This plate ties the cabin's four posts together and carries the head's electronics, under 3 kg. Origin: underside, cabin axis; x right, y rear.

- Posts, M5 ends: (±170, -85), (±170, 115).
- Chin, 3.9 mm tapping screws: y -180, x ±56, z -18. Rear shell, M4: y 164, x ±80, z 18. Buttons cross there within x ±56, from z 18 up.
- Surround tabs, 16 x 3 mm, at (±110, -148.5), scattering by 0.75.
- Cap supports, M4: (±135, -162), (±130, 135).
- Door motor on top: shaft (-170, -126), boss 10 mm, four M3 on 33 x 18 about x -161.5; 1 N m.
- M4 units: (14, -45), (126, -45), (±38, 92), (±160, -69), (±160, 5), (±80, 125), (±15, -160).
- Circuit board, M3: 100 x 70 about (-65, -35).
- Cables: 25 mm grommets, (±166, 45).

A shove brings 100 N sideways. Indoors. 2,000 yearly.

Most fixings lie in one plane, so a flat sheet does nearly all the work. Two flanges do the rest: one bent down at the front for the chin, 132 mm wide, and one bent up at the rear for the shell, 190 mm wide. The rear flange is cut away over 112 mm from z 18 up, to let the buttons pass.

The sheet is 3.04 mm 5052-H32, which bends without cracking and keeps weight low at the top of the robot. M3 gets six threads in it and is tapped directly. M4 would get only four, so the M4 units and the rear shell have 5.4 mm holes for clinch nuts.

The tab slots leave 0.9 mm all round, more than the 0.75 mm scatter. A 10.2 mm hole centres the motor. The plate is 369 mm wide, to reach past the posts' outer faces, and its corners are rounded at 20 mm.

CAD program (CadQuery, mm):

```python
"""Top plate."""

import cadquery as cq

THICK_SHEET = 3.04
LIGHT_PLATE = 4.76
WALL = 3
CLEAR = {3: 3.4, 4: 4.5, 5: 5.5, 6: 6.6, 8: 9}  # ISO 273 clearance holes
CLINCH_HOLE = 5.4  # for a self-clinching nut M4
SPACER_L = 92
DECK_TOP = 242.5


def pair(*points):
    """Each point and its mirror image across x = 0."""
    return [(side * x, *rest) for x, *rest in points for side in (-1, 1)]


def grid(across, along, centre=(0, 0)):
    """The four corners of a hole pattern."""
    return [(centre[0] + i * across / 2, centre[1] + k * along / 2) for i in (-1, 1) for k in (-1, 1)]


WAY_D = 25
BUTTON_WELL = (112, 36)
BUTTON_Z = 940
FLOOR_Z = DECK_TOP + SPACER_L
FLOOR_TOP = FLOOR_Z + LIGHT_PLATE
PROFILE, PROFILE_L, PROFILE_X, FRONT_POST_Y, REAR_POST_Y = 19.05, 572, 170, -85, 115
CABIN_POSTS = pair((PROFILE_X, FRONT_POST_Y), (PROFILE_X, REAR_POST_Y))
FRAME_OUT = PROFILE_X + PROFILE / 2
ROOF_Z = FLOOR_TOP + PROFILE_L
ROOF_TOP = ROOF_Z + THICK_SHEET
MOUTH_Y = -147
SHELF_REAR_Y = 164
SURROUND_TAB_X = 110
TAB_W, TAB_PLAY = 16, 0.9  # all round the surround's tabs in the top plate; shelves, posts and plate scatter by 0.75
REAR_SCREWS = pair((80, ROOF_TOP + 15))
HINGE_X = -PROFILE_X
HINGE_Y = -126
MOTOR_SCREWS = grid(33, 18, (HINGE_X + 8.5, HINGE_Y))  # 46 x 32 worm gearbox
CHIN_SCREWS, CHIN_SEAT_Y = pair((56, 893)), -180
INSERT_Y = 92
CAP_BOSSES = pair((135, -162, 25), (130, 135, 60))  # x, y, standoff length
ROOF_WAYS = pair((166, 45))
CAMERA_FOOT_SCREWS = pair((15, -160))
ROOF_UNITS = {"Screen computer": ((70, -45), (100, 100, 18), 112), "Ceiling camera": ((0, INSERT_Y), (64, 26, 62), 76)}
SPEAKERS = pair((160, -32))
SPEAKER_PITCH = 74
AERIALS = pair((80, 125))
DOOR_BOARD, DOOR_BOARD_AT = (110, 80), (-65, -35)
BOARD_MARGIN = 5

ROOF_UNIT_SCREWS = [(x + way * pitch / 2, y) for (x, y), _, pitch in ROOF_UNITS.values() for way in (-1, 1)] + [(x, y + way * SPEAKER_PITCH / 2) for x, y in SPEAKERS for way in (-1, 1)]


def board_holes(size, centre=(0, 0)):
    return grid(size[0] - 2 * BOARD_MARGIN, size[1] - 2 * BOARD_MARGIN, centre)


MOTOR_SEAT = [(CLEAR[3], MOTOR_SCREWS), (10.2, [(HINGE_X, HINGE_Y)])]  # the gearbox's 10 mm boss is its pilot
ROOF_NUTS = ROOF_UNIT_SCREWS + CAMERA_FOOT_SCREWS + AERIALS


def make_top_plate():
    t = THICK_SHEET
    plate = (
        cq.Workplane("XY", origin=(0, (CHIN_SEAT_Y + SHELF_REAR_Y) / 2, 0))
        .rect(2 * FRAME_OUT + 10, SHELF_REAR_Y - CHIN_SEAT_Y - 16)
        .extrude(t)
        .edges("|Z")
        .fillet(20)
    )

    # Flanges for the chin and the rear shell
    chin_flange = (
        cq.Workplane("YZ")
        .moveTo(0, t)
        .hLineTo(CHIN_SEAT_Y + 2 * t)
        .tangentArcPoint((-2 * t, -2 * t))
        .vLineTo(-26)
        .hLine(t)
        .vLineTo(-t)
        .tangentArcPoint((t, t))
        .hLineTo(0)
        .close()
        .extrude(132 / 2, both=True)
    )
    rear_flange = (
        cq.Workplane("YZ")
        .moveTo(0, 0)
        .hLineTo(SHELF_REAR_Y - 2 * t)
        .tangentArcPoint((2 * t, 2 * t))
        .vLineTo(27)
        .hLine(-t)
        .vLineTo(2 * t)
        .tangentArcPoint((-t, -t))
        .hLineTo(0)
        .close()
        .extrude(190 / 2, both=True)
    )
    plate = plate.union(chin_flange).union(rear_flange)

    # room for the buttons
    buttons = (
        cq.Workplane("XZ", origin=(0, SHELF_REAR_Y, BUTTON_Z - ROOF_Z))
        .rect(BUTTON_WELL[0], 21)
        .extrude(t)
        .edges("|Y")
        .fillet(3)
    )
    chin_holes = (
        cq.Workplane("XZ", origin=(0, CHIN_SEAT_Y + t, -ROOF_Z))
        .pushPoints(CHIN_SCREWS)
        .circle(CLEAR[4] / 2)
        .extrude(t)
    )
    rear_holes = (
        cq.Workplane("XZ", origin=(0, SHELF_REAR_Y, -ROOF_Z))
        .pushPoints(REAR_SCREWS)
        .circle(CLINCH_HOLE / 2)
        .extrude(t)
    )
    plate = plate.cut(buttons).cut(chin_holes).cut(rear_holes)

    tab_slots = (
        cq.Workplane("XY")
        .pushPoints(pair((SURROUND_TAB_X, MOUTH_Y - WALL / 2)))
        .rect(TAB_W + 2 * TAB_PLAY, WALL + 2 * TAB_PLAY)
        .extrude(t)
    )
    plate = plate.cut(tab_slots)
    for diameter, places in ((CLEAR[5], CABIN_POSTS), (CLEAR[4], [p[:2] for p in CAP_BOSSES]), *MOTOR_SEAT, (WAY_D, ROOF_WAYS),
                             (CLINCH_HOLE, ROOF_NUTS), (3, board_holes(DOOR_BOARD, DOOR_BOARD_AT))):
        plate = plate.cut(cq.Workplane("XY").pushPoints(places).circle(diameter / 2).extrude(t))
    return plate


result = make_top_plate()
```
